Needed: 40 a year of the cap that closes the unwired end of an underwater electronics housing. Datum: the cap's outer face, depths inward, in mm.
- The outer face lies against a flat 10 mm frame plate. Six M4 screws come through it on a 94 circle, evenly spaced, and reach 10 into the cap. They carry the housing.
- The housing tube is 110 outside and 104 in the bore. Its end stands 5 from the datum.
- An M10 x 1.5 test plug, thread 10 long, with a face seal, goes in 25 from the centre, towards one of the screws. The plate has a 22 opening there.
- Electronics inside begin 22 from the datum.
- O-ring 99 x 2.5.
- 20 bar outside, 19 kN over the end; fresh and sea water.
- The cap comes off for service.

Service and sea water point to hard-anodised 6061, turned from bar.

A 5 mm flange of 110 mm diameter takes the tube's end, so pressure presses the joint shut. The spigot runs to 16 mm depth at 103.9 mm diameter. Its groove has a 100 mm root, which squeezes the 2.5 mm ring by 20 per cent.

The middle is recessed to 84 mm diameter, leaving a 10 mm floor. Taken as a plate supported at 105 mm, it bends with 1.24 · 2 · 52.5²/10² = 68 MPa. The alloy yields near 275, which leaves room for the stress round the test port. The floor also gives that port its 10 mm of thread.

The thick ring outside the recess takes the six M4 holes. They are 12.6 mm deep and blind, so no screw opens a path inside. They pass under the seal groove with about 1 mm of metal between, so their circle must be drilled true.

The model, in FreeCAD:

```python
"""Hull blind cap."""

import math
import FreeCAD as App
import Part
from FreeCAD import Vector

PITCH = {4: 0.7}
SPIGOT_PLAY = 0.1
GROOVE_W = 3.1


def polar(radius, angle):
    return radius * math.cos(math.radians(angle)), radius * math.sin(math.radians(angle))


def circle(radius, count, start=0):
    return [polar(radius, start + k * 360 / count) for k in range(count)]


def spigot(bore, length, shoulder, groove):
    """What a cap has inside the tube that it closes, from its shoulder toward +z."""
    d, root = bore - SPIGOT_PLAY, bore - 4
    return [(d, shoulder),
            (d, groove), (root, groove), (root, groove + GROOVE_W), (d, groove + GROOVE_W),
            (d, shoulder + length - 1), (d - 1, shoulder + length)]


PORT_M = 10
HOUSING_D = 110
HULL_BORE = 104
CAP_FLANGE, CAP_FLOOR, CAP_L, CAP_GROOVE = 5, 10, 16, 9
CAP_RECESS = 84

HULL_CAP = ([(0, 0), (HOUSING_D - 1, 0), (HOUSING_D, 0.5), (HOUSING_D, CAP_FLANGE)]
            + spigot(HULL_BORE, CAP_L - CAP_FLANGE, CAP_FLANGE, CAP_GROOVE)
            + [(CAP_RECESS, CAP_L), (CAP_RECESS, CAP_FLOOR), (0, CAP_FLOOR)])
HULL_SCREWS = circle(47, 6, 30)
HULL_VENT = (0, -25)


def half_section(sizes):
    """The half section of a turned piece, on the XZ plane."""
    points = [Vector(d / 2, 0, z) for d, z in sizes]
    return Part.Face(Part.makePolygon(points + points[:1]))


def tapped(part, x, y, m, length):
    """Drills and taps a blind hole from the underside of the part."""
    depth = round(length + 1.6 * PITCH[m], 1)
    start = Vector(x, y, -0.2)
    part = part.cut(Part.makeCylinder((m - PITCH[m]) / 2, depth + 0.2, start))
    return part.cut(Part.makeCylinder(m / 2, length + 0.2, start))


cap = half_section(HULL_CAP).revolve(Vector(0, 0, 0), Vector(0, 0, 1), 360)
for x, y in HULL_SCREWS:
    cap = tapped(cap, x, y, 4, 11.5)
cap = cap.cut(Part.makeCylinder(PORT_M / 2, CAP_FLOOR + 0.4, Vector(*HULL_VENT, -0.2)))

result = cap
Part.show(result)
```
